- Shuts the opening between a robot base's connector box and its cable drum, and holds the gland that grips the cables.
- Opening: 184 × 68 mm, in an iron wall with four M6 threads at ±103 and ±24 from its centre. A foam seal with 4 mm spacers lies between. The wall stands 40 deep in a cast duct: its floor and ceiling are 54 from the opening's centre, its nearer side, where the cables arrive, is 118 from it, and its corners have a radius of 16.
- Gland: 63 hole, flange 94 across, four M5 screws on a 78 circle. The cables arrive 50 to one side of the centre.
- To renew the cables, it has to come out through a 336 × 128 hatch with the gland on it.
- The cables beyond it twist with every turn of the robot; 150 a year.

A flat plate does this. I laser-cut it from 6.35 mm S235, tap the gland's threads and zinc it.

The thickness does two jobs. It gives the M5 screws eight turns without loose nuts behind the plate. It also keeps the plate straight over the 206 mm between its screws, so the foam is squeezed evenly.

The outline is 224 × 104. That covers the opening with 18 to 20 of overlap for the seal, takes the whole 94 flange of the gland and still passes the 128 high hatch. The duct is tighter: it leaves 2 above and below the plate and 6 at its nearer side, and the plate's corners are rounded to 8 to clear the duct's. The gland's hole lies 50 off centre, where the cables arrive. Its screws end within the height of the opening, so their tips stay clear of the foam. Four plain 6.6 holes take the M6 screws.

The part in FreeCAD (millimetres):

```python
"""Bulkhead. With its gland it shuts the connector box off from the drum. It comes out through the hatch, so that the coil is renewed with the robot on its anchors"""

import math
import FreeCAD as App
import Part
from FreeCAD import Vector

CLEARANCE = {3: 3.4, 4: 4.5, 5: 5.5, 6: 6.6, 8: 9, 10: 11, 12: 13.5, 16: 17.5}
GLAND = (63, 94, 78)
GLAND_THREAD = (5, 15)
BULKHEAD = (224, 104)
BULKHEAD_THICK = 6.35
BULKHEAD_SCREWS, BULKHEAD_GLAND = [(x, y) for x in (-103, 103) for y in (-24, 24)], (50, 0)


def polar(radius, angle, about=(0, 0)):
    return about[0] + radius * math.cos(math.radians(angle)), about[1] + radius * math.sin(math.radians(angle))


def circle_of(across, count, first=None, about=(0, 0)):
    """Evenly spaced places; the first lies half a step off the x axis unless it is given."""
    return [polar(across / 2, (180 / count if first is None else first) + 360 * k / count, about) for k in range(count)]


def cut_holes(shape, d, places):
    """Round holes right through the plate."""
    return shape.cut([Part.makeCylinder(d / 2, BULKHEAD_THICK + 2, Vector(x, y, -1)) for x, y in places])


BULKHEAD_THREADS = circle_of(GLAND[2], 4, about=BULKHEAD_GLAND)


def bulkhead_blank():
    length, width = BULKHEAD
    blank = Part.makeBox(length, width, BULKHEAD_THICK, Vector(-length / 2, -width / 2, 0))
    corners = [e for e in blank.Edges if abs(e.CenterOfMass.z - BULKHEAD_THICK / 2) < 1e-6]
    blank = blank.makeFillet(8, corners)
    blank = cut_holes(blank, GLAND[0], [BULKHEAD_GLAND])
    return cut_holes(blank, CLEARANCE[6], BULKHEAD_SCREWS)


plate = cut_holes(bulkhead_blank(), GLAND_THREAD[0], BULKHEAD_THREADS)

result = plate
Part.show(result)
```
